Driven by air at up to 12 bar (3,740 N), this piston runs in a 63 mm bore between two soft stops 174 mm apart and must give 150 mm of stroke. It sits on a 12.96 mm rod seat, clamped with 18.8 kN between two 18 mm steel faces, and carries, symmetrically about its middle, two lip seals 4 mm long for a 55 mm root, a split plastic wear band 62.9 mm across, 1.5 thick and 9 wide, and a split magnet ring 59.8 × 49 × 3 mm that outside switches must sense; a 13 × 1.5 mm O-ring seals it to the rod. Yearly need: 20,000.

Stops and stroke leave 174 - 150 = 24 mm of length, and everything has to fit in it. The part is round with concentric grooves, so it is turned from 6061-T6 bar, with rim, grooves and bore in one chucking. It is then tumbled, because a sharp edge would cut the seals.

The rim is 62 mm, 0.5 mm clear of the bore all round. The wear band stands 0.45 mm above it and carries the piston.

The magnet lies under the band's middle third, in a 3.2 mm groove. That saves length and leaves the band 2.9 mm of metal on each side. The seal grooves, 4.4 mm wide, lie outside the band with 1.5 mm of metal on either side of each.

The O-ring sits in a 15.3 mm groove at the middle of the bore. After the 0.5 mm chamfer, about 100 mm² takes the clamp: 187 MPa, below the alloy's 275 MPa yield.

CAD program (FreeCAD, mm):

```python
"""Piston."""

import FreeCAD as App
import Part
from FreeCAD import Vector

BORE = 63
STROKE = 150
BODY_L = 121 + STROKE  # over the cap faces
LEAD = 0.5  # lead-in chamfers
CAP_L = 40
SPIGOT_L = 6.5
BARREL_L = BODY_L - 2 * CAP_L
BUFFER = 2  # a cushion seal stands this far proud of its cap
PISTON_D, PISTON_L = BORE - 1, BARREL_L - STROKE - 2 * (SPIGOT_L + BUFFER)
PISTON_HOLE_D = 13
CUP_GROOVE_D = 55
CUP_GROOVE_W = 4.4
CUP_GROOVE_FROM = 6.1
BAND_D = BORE - 0.1
BAND_T = 1.5
BAND_W = 9
BAND_SEAT_D = BAND_D - 2 * BAND_T
MAGNET_BORE = 49
MAGNET_W = 3
GROOVE_PLAY = 0.2  # beside band and magnet
PISTON_GROOVE_D = 15.3
PISTON_GROOVE_W = 2.1


def groove(inner_d, outer_d, z, width):
    base = Vector(0, 0, z)
    return Part.makeCylinder(outer_d / 2, width, base).cut(Part.makeCylinder(inner_d / 2, width, base))


base = Vector(0, 0, -PISTON_L / 2)
piston = Part.makeCylinder(PISTON_D / 2, PISTON_L, base)
piston = piston.cut(Part.makeCylinder(PISTON_HOLE_D / 2, PISTON_L, base))
piston = piston.makeChamfer(LEAD, [e for e in piston.Edges if isinstance(e.Curve, Part.Circle)])
for z in (CUP_GROOVE_FROM, -CUP_GROOVE_FROM - CUP_GROOVE_W):
    piston = piston.cut(groove(CUP_GROOVE_D, BORE, z, CUP_GROOVE_W))
for root_d, width in ((BAND_SEAT_D, BAND_W + GROOVE_PLAY), (MAGNET_BORE, MAGNET_W + GROOVE_PLAY)):
    piston = piston.cut(groove(root_d, BORE, -width / 2, width))
piston = piston.cut(Part.makeCylinder(PISTON_GROOVE_D / 2, PISTON_GROOVE_W, Vector(0, 0, -PISTON_GROOVE_W / 2)))

result = piston.removeSplitter()
Part.show(result)
```
